Two hardened 6 mm pins, 33 mm apart, hang from a pulley and turn an instrument's needle arm through 100 degrees by a fork that slides along them. Their lower ends, 153 mm below the pulley, must be held at that spacing and square to each other's plane, so that the pins don't splay or twist under 0.5 N m; the arm's rod comes down midway between them with a retaining ring 16 mm across. The holder turns with the pins in a space 6.5 mm high and 25 mm in radius, slips on last from below over pins that vary by a few hundredths in spacing, sees no liquid, and is wanted 300 times a year.

At 0.5 N m each pin is pushed sideways with 0.5 / 0.033 = 15 N, the two in opposite directions. Free pins would bend as cantilevers. A rigid link that clamps both ends keeps them upright there and cuts the bending at the fork to about a third.

The link is a 5 mm plate of 6061-T6, which fits the 6.5 mm of height. It is laser-cut, 43 × 15 mm, and its corners sweep a radius of just over 22 mm.

The middle has an 18 mm hole, so the 16 mm ring clears it by 1 mm all round. The plate widens there to a 26 mm disc, which leaves 4 mm of metal round the hole.

The pin holes are reamed to 6.03 mm, so the tie slides on. An M3 set screw from one long side then clamps each pin.

CAD program (OpenSCAD, mm):

```openscad
// Pin tie. Clamps the lower ends of the swivel pins, and so closes them to a cage that is stiff in twist; the rod's end sinks into its middle.

$fn = 96;
eps = 0.01;

SLIP = 0.03;
FORK_R = 16.5;
SWIVEL_PIN_D = 6;
PIN_TIE_T = 5;
PIN_TIE_W = 15;
LEAD_IN = 0.4;

FORK_END = FORK_R + 5;
SWIVEL_PINS = [FORK_R, -FORK_R];

CLAMP_THREAD = 3;
CLAMP_DEPTH = 5;

// Its mouth, where the mating part comes in, has a chamfer.
module reamed(d, depth, lead = LEAD_IN) {
    sink = round(10 * (d + 2 * lead)) / 10;
    translate([0, 0, -depth - eps])
        cylinder(d = d, h = depth + 2 * eps);
    translate([0, 0, -sink / 2])
        cylinder(r1 = 0, r2 = sink / 2 + eps, h = sink / 2 + eps);
}

module tapped(size, depth) {
    translate([0, 0, -depth])
        cylinder(d = size, h = depth + eps);
}

module pin_tie_outline() {
    difference() {
        union() {
            offset(r = 2)
                square([2 * FORK_END - 4, PIN_TIE_W - 4], center = true);
            circle(13);
        }
        circle(9);
    }
}

difference() {
    linear_extrude(PIN_TIE_T)
        pin_tie_outline();

    for (x = SWIVEL_PINS) {
        translate([x, 0, PIN_TIE_T])
            reamed(SWIVEL_PIN_D + SLIP, PIN_TIE_T);
        translate([x, -PIN_TIE_W / 2, PIN_TIE_T / 2])
            rotate([90, 0, 0])
                tapped(CLAMP_THREAD, CLAMP_DEPTH);
    }
}
```
